- Closes the hub of a six-rotor drone from above and carries 2.5 kg of batteries on a lid.
- Datum: hub centre, x along one arm, y rearward; mm.
- Arm brackets every 60° from x: four M3 each, radii 146 and 155.5, ±10 across. Each pushes inward with 443 N.
- Latches, 8 wide, rise through on each arm's line from radius 143 outward.
- Other M3: radius 137 at 30/150/210/270/330°; (0,±95), (0,129), (0,139).
- Mast stud, 8 mm: (0,165). Radio aerial, 6.35 mm: radius 163 at 323°.
- Canopy studs, 5 mm: radius 158 at 30/150/210/330°.
- Grommets for 42 x 13 slots: (±108,±58).
- Battery straps, 20 x 1.5: (±83.25,±36).
- Battery leads rise at y -161, within x ±32.
- The power board below, 116 across flats, must be reachable.
- The canopy leaves 166 to its long sides, on the arms' lines, and 175 to its short ones.
- 50 a year.

This plate takes the inward push of each arm and gives access to the hub. It is laser-cut from 7075 sheet, 1.5 mm thick: flat, strong, and free of tooling at this volume.

Its sides stand 163 mm from the centre on the arms' lines. The corners between them are cut back to 172 mm, so the outline stays inside the canopy.

- A hexagonal hatch, 136 mm across flats, is wider than the 116 mm board, so the board is reached without taking the hub apart. The battery lid covers it.
- Slots 10 mm wide start at radius 141 and run out through the rim, 2 mm behind each latch's tail.
- The front is cut back to y = -143 over 80 mm, which lets the battery leads rise.
- Strap slots are 24 x 4 mm for the 20 mm webbing.
- Six 22 x 18 mm slots vent the hub.

The rim and larger openings have 0.3 mm chamfers on both faces, where hands, straps and leads touch them.

The part in FreeCAD (millimetres):

```python
"""Top plate."""

import math
import FreeCAD as App
import Part
from FreeCAD import Vector

ARMS = 6
ARM_STEP = 360 / ARMS
M3_CLEAR = 3.2
TOP_T = 1.5
PLATE_R = 163
TOP_CORNER_R = 172
EDGE_BREAK, BROKEN_FROM = 0.3, 40  # the plate is chamfered on both faces, at the rim and at every opening of more than 40 round
VENT_R_TOP, VENT = 122, (22, 18)
HATCH_R, HATCH_FILLET = 68, 8  # the power board's plugs are reached through the top plate
LEAD_SLOT_AT = (108, 58)
LEAD_SLOT = (42, 13)
NOSE_Y = -143
NOSE_W = 80
NOTCH_R = 3
SPACER_R = 137
INNER_SPACER_Y = 95
POST_R = 158
POST_ANGLES = (30, 150, 210, 330)
STUD_D = 5
ROOT_R = 164
BRACKET_L = 22
BRACKET_SCREWS = [(x, y) for x in (-18, -8.5) for y in (-10, 10)]
LATCH_X = -4.5
LATCH_W = 8
LATCH_TAIL = 16.5
MAST_Y = 165
FOOT_STUD_D = 8
MAST_BLOCK_SCREWS = [(0, 129), (0, 139)]
AERIAL_R = 163
AERIAL_ANGLE = 323
SMA_D = 6.35
PANEL_PLAY = 0.2
PACK = (82, 180, 40)
PACK_X = 41.5
STRAP_Y, STRAP_W, STRAP_T, STRAP_SLOT_W = 36, 20, 1.5, 4

Z = Vector(0, 0, 1)
CUT_Z, CUT_H = -TOP_T, 3 * TOP_T  # the cutters stand out of both faces


def polar(r, angle):
    return r * math.cos(math.radians(angle)), r * math.sin(math.radians(angle))


def mirrored(x, y):
    return [(sx * x, sy * y) for sy in (1, -1) for sx in (1, -1)]


OUTER_SPACERS = [polar(SPACER_R, ARM_STEP * (k + 0.5)) for k in range(ARMS) if k != 1]  # the mast's block stands in the sixth place
INNER_SPACERS = [(0, INNER_SPACER_Y), (0, -INNER_SPACER_Y)]
POSTS = [polar(POST_R, a) for a in POST_ANGLES]
ROOT_SCREWS = [tuple(App.Rotation(Z, ARM_STEP * k).multVec(Vector(ROOT_R + x, y, 0)))[:2] for k in range(ARMS) for x, y in BRACKET_SCREWS]
TOP_SCREWS = ROOT_SCREWS + OUTER_SPACERS + MAST_BLOCK_SCREWS
TOP_HOLES = TOP_SCREWS + INNER_SPACERS


def hexagon(flat_r, rotation, z, height):
    """A hexagonal prism, flat_r from its axis to its flats."""
    corner_r = flat_r / math.cos(math.pi / ARMS)
    points = [Vector(*polar(corner_r, rotation + ARM_STEP * k), z) for k in range(ARMS)]
    return Part.Face(Part.makePolygon(points + points[:1])).extrude(Vector(0, 0, height))


def rounded(solid, r):
    """The solid with its upright edges filleted."""
    return solid.makeFillet(r, [e for e in solid.Edges if e.BoundBox.ZLength > TOP_T / 2])


def slot(length, width):
    """A cutter for a round-ended slot along x, centred on the origin."""
    r = width / 2
    x = length / 2 - r
    a, b = Vector(-x, -r, CUT_Z), Vector(x, -r, CUT_Z)
    c, d = Vector(x, r, CUT_Z), Vector(-x, r, CUT_Z)
    wire = Part.Wire([
        Part.LineSegment(a, b).toShape(),
        Part.Arc(b, Vector(x + r, 0, CUT_Z), c).toShape(),
        Part.LineSegment(c, d).toShape(),
        Part.Arc(d, Vector(-x - r, 0, CUT_Z), a).toShape(),
    ])
    return Part.Face(wire).extrude(Vector(0, 0, CUT_H))


def hole(x, y, r):
    return Part.makeCylinder(r, CUT_H, Vector(x, y, CUT_Z))


def around(shape):
    """One copy of the shape for each arm."""
    return [shape.rotated(Vector(0, 0, 0), Z, ARM_STEP * k) for k in range(ARMS)]


def hand_edges(plate):
    """The rim and the windows of a flat plate, on both faces."""
    return [edge for face in plate.Faces if face.BoundBox.ZLength < 0.01 for wire in face.Wires if wire.Length > BROKEN_FROM for edge in wire.Edges]


hatch = rounded(hexagon(HATCH_R, ARM_STEP / 2, CUT_Z, CUT_H), HATCH_FILLET)

outline = hexagon(PLATE_R, ARM_STEP / 2, 0, TOP_T).common(hexagon(TOP_CORNER_R, 0, CUT_Z, CUT_H))
outline = rounded(outline.Solids[0], 10)

nose = rounded(Part.makeBox(NOSE_W, NOSE_W, CUT_H, Vector(-NOSE_W / 2, NOSE_Y - NOSE_W, CUT_Z)), NOTCH_R)
vent = slot(*VENT).translated(Vector(VENT_R_TOP, 0, 0))
latch = rounded(Part.makeBox(2 * BRACKET_L, LATCH_W + 2, CUT_H, Vector(ROOT_R + LATCH_X - LATCH_TAIL - 2, -(LATCH_W + 2) / 2, CUT_Z)), 2)
lead_slot = slot(*LEAD_SLOT)
strap_slot = slot(STRAP_W + STRAP_SLOT_W, STRAP_SLOT_W).rotated(Vector(0, 0, 0), Z, 90)

cutters = [nose, hatch] + around(vent) + around(latch)
cutters += [lead_slot.translated(Vector(x, y, 0)) for x, y in mirrored(*LEAD_SLOT_AT)]
cutters += [strap_slot.translated(Vector(x, y, 0)) for x, y in mirrored(PACK_X + PACK[0] / 2 + STRAP_T / 2, STRAP_Y)]
cutters += [hole(x, y, M3_CLEAR / 2) for x, y in TOP_HOLES]
cutters.append(hole(0, MAST_Y, FOOT_STUD_D / 2 + 0.2))
cutters += [hole(x, y, (STUD_D + PANEL_PLAY) / 2) for x, y in POSTS]
cutters.append(hole(*polar(AERIAL_R, AERIAL_ANGLE), (SMA_D + PANEL_PLAY) / 2))

plate = outline.cut(cutters).removeSplitter().Solids[0]
plate = plate.makeChamfer(EDGE_BREAK, hand_edges(plate))

result = plate
Part.show(result)
```
